- The body of a small two-pole DC motor: it joins two end caps, holds the magnets and closes their magnetic circuit.
- Caps: rims 31 mm across and 50 mm apart, each with a spigot 28.46 mm across and 1.8 mm long. Long screws clamp them together.
- Magnets: two opposite arcs, 27.9 mm over the outside, 30 mm long, glued in from 5.4 mm behind the front end. Flux per pole is about 0.19 mWb.
- Rear end, in line with the middle of one magnet: a rubber grommet for two leads, and a 5.8 mm wide key on the brush holder that must set its angle.
- Visible in use, in dry rooms.
- 200,000 a year.

The flux needs magnetic steel, and a 31 mm outside with a 28 mm bore is plain mild steel tube, cut to 50 mm and painted black. The bore leaves 0.05 mm a side for the magnets' glue.

Half the pole flux runs through each side of the 1.5 mm wall. Spread over the full length that is 0.095 mWb/(1.5 x 50 mm²) = 1.3 T; kept to the magnets' 30 mm it would be 2.1 T, so the length beyond the magnets is useful steel.

Both ends are bored to 28.5 mm for 2.3 mm. The spigots centre there, and the rims land on the tube's end faces before the spigots reach the bottom. The wall is still 1.25 mm.

One notch, 6 mm wide with a round end, runs 10 mm in from the rear. It takes the grommet and the key, so the brushes are timed to the magnets without setting.

The model, in OpenSCAD:

```openscad
// Motor tube.

$fn = 96;

MOTOR_D = 31;
MOTOR_L = 57;
FRONT_RIM = 4.3;
REAR_RIM = 2.7;
TUBE_BORE = 28;
TUBE_SEAT = 2.3;
SPIGOT_D = 28.5;
NOTCH_W = 6;
NOTCH_L = 7;
TUBE_L = MOTOR_L - FRONT_RIM - REAR_RIM;
eps = 0.01;

module make_ring(bore, outside, length) {
    difference() {
        cylinder(d = outside, h = length);
        translate([0, 0, -eps])
            cylinder(d = bore, h = length + 2 * eps);
    }
}

difference() {
    make_ring(TUBE_BORE, MOTOR_D, TUBE_L);
    for (z = [0, TUBE_L])
        translate([0, 0, z])
            cylinder(d = SPIGOT_D, h = 2 * TUBE_SEAT, center = true);
    // notch for the grommet
    rotate([90, 0, 90])
        linear_extrude(MOTOR_D)
            hull()
                for (y = [-NOTCH_L, NOTCH_L])
                    translate([0, TUBE_L + y])
                        circle(d = NOTCH_W);
}
```
